This piece closes the lower side of a sorting robot, between the base plate and the body cover, and keeps fingers and straps off the drive wheel. One shape must serve left and right, turned end for end; 3,000 a year.

Measure x from the axle, y outward from the robot's centre, z from the floor.
- Base plate: top at z 17, 3 mm thick, edge at y 186; cut back to y 147 for |x| under 50. It has 5 mm holes at x ±74 and ±128, y 177.
- Cover: lower edge at z 40, outer face at y 215.
- End mouldings: start at x ±141.6, with their lower edge at y 193, z 14.
- Tyre: 110 mm diameter, y 160 to 190, axle at z 55, moving 5 mm up and down.
- Chassis uprights: stand on the base plate at |x| 122 to 146, out to y 167 up to z 38.

Keep 6 mm clear of the floor and stay inside y 220. Expect nudges of about 1 J.

The sill must follow the body's slope, hide the tyre and still hang on a thin plate edge. That shape, in thousands, suits an ABS moulding.

The outer wall is 3 mm and runs from y 193 at the bottom nearly to y 215, ending 0.6 mm under the cover. A 2.5 mm shelf lies on top of the base plate, and the plate's edge sits in the step below it. Four 10 mm bosses on the shelf take headed M4 inserts, so the screws come from below and none shows.

At the wheel the shelf is cut away and the wall swells into a blister out to y 203. It reaches down to z 8, covers the tread and leaves 3 mm beside the tyre. Two 2.2 mm ribs at x ±100 brace the wall against the shelf between the screws. The piece is symmetrical about the axle, so one mould makes both sides.

CAD program (CadQuery, mm):

```python
"""Sill."""

import math
import cadquery as cq

WALL, PANEL_WALL, GAP = 3, 2.5, 0.6  # mouldings, and the seam between two of them
SKIRT, HALF_WIDTH = 14, 215
KNEE_Z, TUCK_Z, TUCK_Y = 44, 34, 193
COVER_LOW = 40
SILL_X, SHELF_Y, SHELF_STEP_Y, SILL_SCREWS, SILL_SCREW_Y = 141, 168, 187, (-128, -74, 74, 128), 177
BLISTER_X, BLISTER_END_X, BLISTER_Y, BLISTER_LOW = 52, 88, 203, 8
BOSS_D, INSERT_D, INSERT_L = 10, 5.6, 5.7  # bosses and holes for headed M4 heat-set inserts with a 6.3 knurl
INSERT_HEAD_D = 7.1
INSERT_HEAD_T = 0.8
PLATE = 3
BASE_LOW = SKIRT
BASE_TOP = BASE_LOW + PLATE


def level(z):
    return cq.Workplane("XY", origin=(0, 0, z))


def outline(corners, inset=0.0):
    """The corners (u, v) of a polygon, anticlockwise, moved in by inset."""
    spots = [cq.Vector(*c) for c in corners]
    moved = []
    for k, spot in enumerate(spots):
        a = (spot - spots[k - 1]).normalized()
        b = (spots[(k + 1) % len(spots)] - spot).normalized()
        inward = cq.Vector(-a.y - b.y, a.x + b.x) * (1 / (1 + a.dot(b)))
        corner = spot + inward * inset
        moved.append((corner.x, corner.y))
    return moved


def facet(a, b, c, outward):
    """The plane through three points, as a point and its outward normal."""
    a, b, c = cq.Vector(*a), cq.Vector(*b), cq.Vector(*c)
    normal = (b - a).cross(c - a).normalized()
    return a, normal * math.copysign(1, normal.dot(cq.Vector(*outward)))


def trim(part, faces, inset=0.0):
    """Cuts the part back to each facet."""
    for point, normal in faces:
        normal = normal.normalized()
        plane = cq.Plane(origin=point - normal * inset, normal=normal)
        part = part.cut(cq.Workplane(plane).rect(1000, 1000).extrude(500))
    return part


SILL_SEATS = [(x, SILL_SCREW_Y) for x in SILL_SCREWS]


def sill_form(inset):
    """The left sill from outside, with the blister over the wheel and the step in which the base plate lies."""
    faces = [facet((0, BLISTER_Y, 25), (1, BLISTER_Y, 25), (0, BLISTER_Y - 2, BLISTER_LOW), (0, 1, 0))]
    for side in (1, -1):
        faces.append(facet(
            (side * BLISTER_X, BLISTER_Y, 25),
            (side * (BLISTER_X - 6), BLISTER_Y - 2, BLISTER_LOW),
            (side * BLISTER_END_X, TUCK_Y - 3, SKIRT),
            (side, 1, 0),
        ))
        faces.append((cq.Vector(side * 30, 0, BLISTER_LOW), cq.Vector(side * 0.08, 0, -1)))
    blister = cq.Workplane("XY", origin=(0, TUCK_Y - 8, BLISTER_LOW + inset)).box(
        240, 220 - (TUCK_Y - 8), 32 - BLISTER_LOW - inset, centered=(True, False, False)
    )
    blister = trim(blister, faces, inset)

    section = outline([
        (SHELF_Y - 20, SKIRT),
        (TUCK_Y, SKIRT),
        (HALF_WIDTH - 0.5, TUCK_Z),
        (HALF_WIDTH, KNEE_Z),
        (SHELF_Y - 20, KNEE_Z),
    ], inset)
    body = (
        cq.Workplane("YZ", origin=(-200, 0, 0))
        .polyline(section).close()
        .extrude(400)
        .edges(cq.selectors.NearestToPointSelector((0, *section[2])))
        .fillet(8 - inset)
    )

    step = [(0, -10), (SHELF_STEP_Y + 1.5, -10), (SHELF_STEP_Y, BASE_TOP), (0, BASE_TOP)]
    rebate = (
        cq.Workplane("YZ", origin=(-210, 0, 0))
        .polyline(outline(step, -inset * PANEL_WALL / WALL)).close()
        .extrude(420)
    )
    return body.union(blister).cut(rebate)


def insert_holes():
    holes = level(BASE_TOP).pushPoints(SILL_SEATS).circle((INSERT_D + 0.04) / 2).extrude(INSERT_L + 0.1, taper=0.55)
    heads = level(BASE_TOP).pushPoints(SILL_SEATS).circle((INSERT_HEAD_D + 0.2) / 2).extrude(INSERT_HEAD_T)
    return holes.union(heads)


def make_sill():
    inside = sill_form(WALL)

    ribs = (
        level(SKIRT)
        .pushPoints([(x, (SHELF_Y + 8 + 220) / 2) for x in (-100, 100)])
        .rect(2.2, 220 - (SHELF_Y + 8))
        .extrude(COVER_LOW - GAP - SKIRT, taper=0.6)
        .intersect(inside)
    )
    ribs = trim(ribs, [(cq.Vector(0, SHELF_Y + 9, BASE_TOP + PANEL_WALL), cq.Vector(0, -0.6, 1))])

    notch = [
        (-SILL_X, SHELF_Y),
        (-BLISTER_X - 6, SHELF_Y),
        (-BLISTER_X + 6, TUCK_Y),
        (BLISTER_X - 6, TUCK_Y),
        (BLISTER_X + 6, SHELF_Y),
        (SILL_X, SHELF_Y),
        (SILL_X, 230),
        (-SILL_X, 230),
    ]
    bosses = (
        level(BASE_TOP + PANEL_WALL)
        .pushPoints(SILL_SEATS)
        .circle(BOSS_D / 2)
        .extrude(INSERT_L + 0.1 - PANEL_WALL, taper=1)
    )
    return (
        sill_form(0)
        .cut(inside)
        .intersect(level(5).polyline(notch).close().extrude(COVER_LOW - GAP - 5, taper=1))
        .union(bosses)
        .cut(insert_holes())
        .union(ribs)
    )


result = make_sill()
```
